- Closes the rear of a servo motor over its encoder, to IP40, at about 100 °C.
- Datum: the plane where it meets the rear bracket, on the motor's axis.
- Bracket: 42 mm square outline with a round platform, 37.7 mm across and 1 mm high, to centre on. Two M2.5 x 28 screws stand at (-18.3, 11) and (18.3, -11) and need about 4 mm of thread in the bracket.
- Inside: a round board, 36.6 mm across, with its top at 15.5 mm; a connector on it, 10 mm wide and centred on y = 0, reaches 18.4 mm, and its plug comes out to x = -12.9.
- Side -x: a cable outlet 18.4 mm wide sits from 8.3 to 23.8 mm, on two 2.2 x 8 tapping screws at 19.2 mm, 7.2 either side, which go 6.2 mm in. Eight cores, 2.5 mm across the bundle, pass beneath it and are already plugged in when the cover goes on. The cable's rubber bush has a tongue, 3 mm wide and 1.8 mm thick, which lies in the cover's wall from the datum to 11 mm.
- Corners stay open for M3 screw heads on a 48 mm circle.
- Room behind the datum: 39.5 mm. Yearly need: 20,000.

A closed cap with bosses, ribs and a slot suits moulding. Glass-filled PBT stands 100 °C and holds the tapping screws. Walls are 2 mm with 1 degree of draft, and the cap is 26.5 mm long.

The cores are plugged in first, so their slot, 2.8 mm wide, is open to the rim and the cover slides on over them. It ends at 21.2 mm, under the outlet. The bush's tongue shuts the 8.3 mm between the rim and the outlet, which IP40 needs. Draft would tilt the outlet, so a flat pad brings its seat parallel to the axis. Two inside ribs start at 16.9 mm, clear of the board, and give the tapping screws 1.8 mm pilot holes, 6.8 mm deep.

Two corners of the end are lowered by 2.7 mm. The 28 mm screws then reach 4.2 mm into the bracket, and their heads stay below the end. Their long holes taper to 2.7 mm at mid-length, where two core pins meet.

CAD program (FreeCAD, mm):

```python
"""Encoder cover, drawn from the datum at z = 0 to the rear.
LENGTH, CORE_SLOT_END and the names in _AT count from the motor's mounting face, 55.5 in front of the datum."""

import math
import FreeCAD as App
import Part
from FreeCAD import Vector

SIDE = 42
LENGTH = 82
HOLLOW, HOLLOW_R = 14, 3  # the corners are hollowed from here out, for the heads of the M3 mounting screws
LOBE_CHAMFER, LOBE_R = 1.5, 0.8
BRACKET_AT = 50.5
BRACKET_T = 5
COVER_AT = BRACKET_AT + BRACKET_T
COVER_L = LENGTH - COVER_AT
COVER_WALL, COVER_DRAFT, PIN_DRAFT, COVER_EDGE_R, COVER_INNER_R = 2, 1, 0.55, 0.3, 0.5
COVER_SCREW = (-18.3, 11)
COVER_HOLE_D = 2.7
COVER_BOSS_D = 4.6
STEP, STEP_DEPTH, STEP_R = (-11.7, 7.9), 2.7, 2.5  # two corners of the end are lowered for the screw heads
CORE_SLOT_W, CORE_SLOT_END = 2.8, 76.7  # open to the rim, so that the cover goes on over the plugged cores
RIB_W, RIB_X, PILOT_HOLE_D, PILOT_HOLE_DEPTH = 4.6, -13.4, 1.8, 6.8  # take the outlet's screws
ENCODER_OUTLET_W = 18.4
ENCODER_SCREW_AT = 74.7
ENCODER_SCREW_Y = 7.2


def polar(radius, angle):
    return radius * math.cos(math.radians(angle)), radius * math.sin(math.radians(angle))


def turned(point, angle):
    c, s = polar(1, angle)
    return point[0] * c - point[1] * s, point[0] * s + point[1] * c


def around(point, count):
    """A point and its copies, evenly spaced about the axis."""
    return [turned(point, 360 * k / count) for k in range(count)]


def lean(height, draft):
    return height * math.tan(math.radians(draft))


def outline(corners, z, inset=0):
    """A wire at z from counter-clockwise corners (x, y, radius), with its sides moved in by the inset."""
    up = Vector(0, 0, 1)
    arcs = []
    for k, (x, y, radius) in enumerate(corners):
        before, after = corners[k - 1], corners[(k + 1) % len(corners)]
        into = Vector(x - before[0], y - before[1], 0).normalize()
        out = Vector(after[0] - x, after[1] - y, 0).normalize()
        turn = into.cross(out).z
        centre = Vector(x, y, z) + (out - into) * (radius / abs(turn))
        reach = math.copysign(radius, turn) - inset  # negative in a hollow corner
        arcs.append([centre + d.cross(up) * reach for d in (into, (into + out).normalize(), out)])
    edges = []
    for k, (start, middle, end) in enumerate(arcs):
        edges.append(Part.LineSegment(arcs[k - 1][2], start).toShape())
        edges.append(Part.Arc(start, middle, end).toShape())
    return Part.Wire(edges)


def drafted(corners, z, height, angle):
    """A solid that rises from an outline at z; its sides lean in by the angle, or out if that is negative."""
    return Part.makeLoft([outline(corners, z), outline(corners, z + height, lean(height, angle))], True, True)


def rounded_rectangle(x, y, width, height, radius):
    """The corners of a rectangle about (x, y)."""
    return [(x + i * width / 2, y + j * height / 2, radius) for i, j in ((-1, -1), (1, -1), (1, 1), (-1, 1))]


def fillet_top(solid, radius):
    top = max(solid.Faces, key=lambda face: face.CenterOfMass.z)
    return solid.makeFillet(radius, top.Edges)


def section_corners():
    """The outline that frame, bracket and cover share."""
    half, lobe = SIDE / 2, HOLLOW - LOBE_CHAMFER
    quarter = [(half, lobe, LOBE_R), (half - LOBE_CHAMFER, HOLLOW, LOBE_R), (HOLLOW, HOLLOW, HOLLOW_R),
               (HOLLOW, half - LOBE_CHAMFER, LOBE_R), (lobe, half, LOBE_R)]
    return [(*turned(corner, 90 * k), corner[2]) for k in range(4) for corner in quarter]


COVER_SCREWS = around(COVER_SCREW, 2)
ENCODER_SCREWS = [(ENCODER_SCREW_AT, side * ENCODER_SCREW_Y) for side in (1, -1)]


def cover_steps(z, grow=0):
    """The two lowered corners of the cover's end."""
    size = SIDE / 2 + 2 * grow
    return [drafted(rounded_rectangle(x, y, size, size, STEP_R + grow), z, 2 * STEP_DEPTH, -2 * COVER_DRAFT)
            for x, y in around((STEP[0] - SIDE / 4, STEP[1] + SIDE / 4), 2)]


def cover_room():
    """The inside of the cover, less the bosses of its screws and the ribs for those of the outlet."""
    flat, hollow, depth = SIDE / 2 - COVER_WALL, HOLLOW - COVER_WALL, COVER_L - COVER_WALL
    quarter = [(flat, hollow, 1), (hollow, hollow, HOLLOW_R + COVER_WALL), (hollow, flat, 1)]
    rib_z = ENCODER_SCREW_AT - COVER_AT - RIB_W / 2
    room = drafted([(*turned(corner, 90 * k), corner[2]) for k in range(4) for corner in quarter], 0, depth, COVER_DRAFT)
    room = fillet_top(room, COVER_INNER_R)
    for step in cover_steps(depth - STEP_DEPTH, COVER_WALL):
        room = room.cut(step)
    for x, y in COVER_SCREWS:
        room = room.cut(Part.makeCone(COVER_BOSS_D / 2, COVER_BOSS_D / 2 + lean(depth, 0.7), depth, Vector(x, y, 0)))
    for _, y in ENCODER_SCREWS:
        rib = rounded_rectangle((RIB_X - SIDE / 2) / 2, y, SIDE / 2 + RIB_X, RIB_W, 1)
        room = room.cut(drafted(rib, rib_z, COVER_L - rib_z, -COVER_DRAFT))
    return room


def core_slot(x, inset=0):
    """The section of the core slot at x, from below the rim to its round end."""
    r, z = CORE_SLOT_W / 2 - inset, CORE_SLOT_END - COVER_AT - CORE_SLOT_W / 2
    end = Part.Arc(Vector(x, -r, z), Vector(x, 0, z + r), Vector(x, r, z)).toShape()
    sides = Part.makePolygon([Vector(x, r, z), Vector(x, r, -1), Vector(x, -r, -1), Vector(x, -r, z)])
    return Part.Wire([end] + sides.Edges)


seat = COVER_L - STEP_DEPTH
cover = fillet_top(drafted(section_corners(), 0, COVER_L, COVER_DRAFT), COVER_EDGE_R)
# a flat seat for the outlet
cover = cover.fuse(Part.makeBox(COVER_WALL / 2, ENCODER_OUTLET_W, seat,
                                Vector(-SIDE / 2, -ENCODER_OUTLET_W / 2, 0))).removeSplitter()
for step in cover_steps(seat):
    cover = cover.cut(step)
cover = cover.cut(cover_room())
waist, mouth = COVER_HOLE_D / 2, COVER_HOLE_D / 2 + lean(seat / 2, PIN_DRAFT)
for x, y in COVER_SCREWS:
    cover = cover.cut(Part.makeCone(waist, mouth, seat / 2, Vector(x, y, seat / 2)))
    cover = cover.cut(Part.makeCone(mouth, waist, seat / 2, Vector(x, y, 0)))
cover = cover.cut(Part.makeLoft([core_slot(-SIDE / 2),
                                 core_slot(-SIDE / 2 + 2 * COVER_WALL, lean(2 * COVER_WALL, 2))], True, True))
for at, y in ENCODER_SCREWS:
    cover = cover.cut(Part.makeCylinder(PILOT_HOLE_D / 2, PILOT_HOLE_DEPTH,
                                        Vector(-SIDE / 2, y, at - COVER_AT), Vector(1, 0, 0)))

result = cover.removeSplitter()
Part.show(result)
```
